Under each thumb cap of a radio handset sits one of these, tilting 20° forward and back and working a switch each way. Datum: the pivot; x along it, y forward, z toward the thumb, in mm.

- Bearings: 3.2 bores in ABS, 1.6 wide, at x ±14.
- Face: its inside is at z 8, 2 thick, with an 18.6 hole. The face must stop the tilt, and the gap round the hole must not grow with it.
- Thumb cap: 4.92 bore with a flat 1.88 off centre, z 14 to 17.5, pressed on.
- Springs: 5 outside, 4.3 inside, at y ±16.5, seated at z −17.5; 24 long when free, 0.145 N/mm.
- Switches: plungers 2.8 across at y ±7.3, tops at z −3. They close after 1 mm, bottom at 2.3, and need 1.5 N.

Released, it returns to centre with both switches open. We use 200,000 a year.

Acetal turns in ABS bearings without grease, and moulding makes dome, trunnions and stops one piece.

A dome of 12 mm radius, centred on the pivot, stays about 0.3 mm from the edge of the hole at any tilt. Its wall is 1.5 mm. From its rim two tabs reach 19 mm forward and back. Their tops are bevelled by 20°, so at full tilt they lie flat on the inside of the face and the stop takes the thumb's push over an area.

Pegs under the tabs grip the springs, which holds them during assembly. At full tilt one spring is relaxed by 5.6 mm of its 6.5 mm squeeze, so it never comes loose.

Ribs inside the dome end in round feet just over the plungers. At the stop a foot has pressed 1.7 mm: 0.7 past closing and 0.6 short of the bottom. A flatted stalk takes the cap and keeps it from turning.

The model, in FreeCAD:

```python
"""Rocker."""

from math import cos, radians, sin, sqrt, tan

import FreeCAD as App
import Part
from FreeCAD import Vector

DRAFT = 0.6
SET_T = 34
SET_WALL = 2
PIVOT_Z = 7
STICK_THROW = 20
CAP_SOCKET = 14
DOME_R, DOME_WALL, STALK_D, STALK_FLAT, STALK_TO = 12, 1.5, 5, 1.9, 17.3
TRUNNION_D = 3
SADDLE_X = 14
SADDLE_T = 1.6
FACE_IN = SET_T / 2 - SET_WALL
TAB_L, TAB_W, TAB_T = 19, 8.4, 2.8
SPRING_Y = 16.5
SPRING_PEG = 4.35
LOBE_Y, LOBE_Z, LOBE_R = 8, -0.5, 1.5

X, Z = Vector(1, 0, 0), Vector(0, 0, 1)


def lean(height, angle=DRAFT):
    return height * tan(radians(angle))


def post(d, z0, z1):
    """A drafted round post that is d across at its tip z1; taken away, it is a drafted hole with its floor there."""
    return Part.makeCone(d / 2 + lean(z1 - z0), d / 2, z1 - z0, Vector(0, 0, z0))


def flatted(d, flat, z0, z1):
    """A round shaft or bore with a flat on its -y side."""
    x = sqrt((d / 2) ** 2 - flat**2)
    left, right = Vector(-x, -flat, z0), Vector(x, -flat, z0)
    arc = Part.Arc(right, Vector(0, d / 2, z0), left).toShape()
    chord = Part.LineSegment(left, right).toShape()
    return Part.Face(Part.Wire([arc, chord])).extrude(Vector(0, 0, z1 - z0))


def stop_tabs():
    """Bevelled to lie flat on the inside of the face at full throw."""
    tabs = Part.makeBox(TAB_W, 2 * TAB_L, TAB_T, Vector(-TAB_W / 2, -TAB_L, 0))
    corners = [e for e in tabs.Edges if abs(e.Vertexes[0].Z - e.Vertexes[1].Z) > TAB_T / 2]
    tabs = tabs.makeFillet(1, corners)
    reach = FACE_IN - PIVOT_Z
    y = reach / sin(radians(STICK_THROW))
    z = reach / cos(radians(STICK_THROW))
    roof = Part.makePolygon([
        Vector(-TAB_W, -y, 0),
        Vector(-TAB_W, y, 0),
        Vector(-TAB_W, 0, z),
        Vector(-TAB_W, -y, 0),
    ])
    return tabs.common(Part.Face(roof).extrude(Vector(2 * TAB_W, 0, 0)))


def lobe(end):
    """A rib in the dome, whose round foot presses a switch."""
    mid = end * (LOBE_Y - LOBE_R + 3)
    sections = []
    for z in (0, DOME_R):
        x, y = 0.8 + lean(z), 3 + lean(z)
        sections.append(Part.makePolygon([
            Vector(-x, mid - y, z),
            Vector(x, mid - y, z),
            Vector(x, mid + y, z),
            Vector(-x, mid + y, z),
            Vector(-x, mid - y, z),
        ]))
    rib = Part.makeLoft(sections, True, True)
    rib = rib.common(Part.makeSphere(DOME_R - DOME_WALL / 2))

    y0, y1 = end * LOBE_Y - LOBE_R, end * LOBE_Y + LOBE_R
    a, b = Vector(-0.8, y0, 0), Vector(-0.8, y0, LOBE_Z)
    c, d = Vector(-0.8, y1, LOBE_Z), Vector(-0.8, y1, 0)
    foot = Part.Wire([
        Part.LineSegment(a, b).toShape(),
        Part.Arc(b, Vector(-0.8, end * LOBE_Y, LOBE_Z - LOBE_R), c).toShape(),
        Part.LineSegment(c, d).toShape(),
        Part.LineSegment(d, a).toShape(),
    ])
    return rib.fuse(Part.Face(foot).extrude(Vector(1.6, 0, 0))).removeSplitter()


def along_x(r, length):
    return Part.makeCylinder(r, length, Vector(-length / 2, 0, 0), X)


stalk = flatted(STALK_D, STALK_FLAT, CAP_SOCKET, STALK_TO)
stalk = stalk.makeChamfer(0.35, [e for e in stalk.Edges if e.CenterOfMass.z > STALK_TO - 0.01])

rocker = Part.makeSphere(DOME_R, Vector(0, 0, 0), Z, 0, 90, 360)
rocker = rocker.multiFuse([
    stop_tabs(),
    along_x(TRUNNION_D / 2, 2 * SADDLE_X + 3),
    along_x(2, 2 * SADDLE_X - SADDLE_T - 0.5),
    post(STALK_D + 1, DOME_R - 1, CAP_SOCKET),
    stalk,
]).removeSplitter()

rocker = rocker.cut(Part.makeSphere(DOME_R - DOME_WALL, Vector(0, 0, 0), Z, 0, 90, 360))
# turned so that its seam stays clear of the trunnions
below = Part.makeCylinder(DOME_R - DOME_WALL, 3, Vector(0, 0, -3)).rotated(Vector(0, 0, 0), Z, 90)
rocker = rocker.cut(below)
rocker = rocker.cut(post(2, 5, STALK_TO - 1.3))

for end in (-1, 1):
    peg = Part.makeCylinder(SPRING_PEG / 2, 1.2, Vector(0, end * SPRING_Y, -1.2))
    tip = Part.makeCone(1.4, SPRING_PEG / 2, 1, Vector(0, end * SPRING_Y, -2.2))
    rocker = rocker.multiFuse([lobe(end), peg.fuse(tip)])

result = rocker.removeSplitter()
Part.show(result)
```
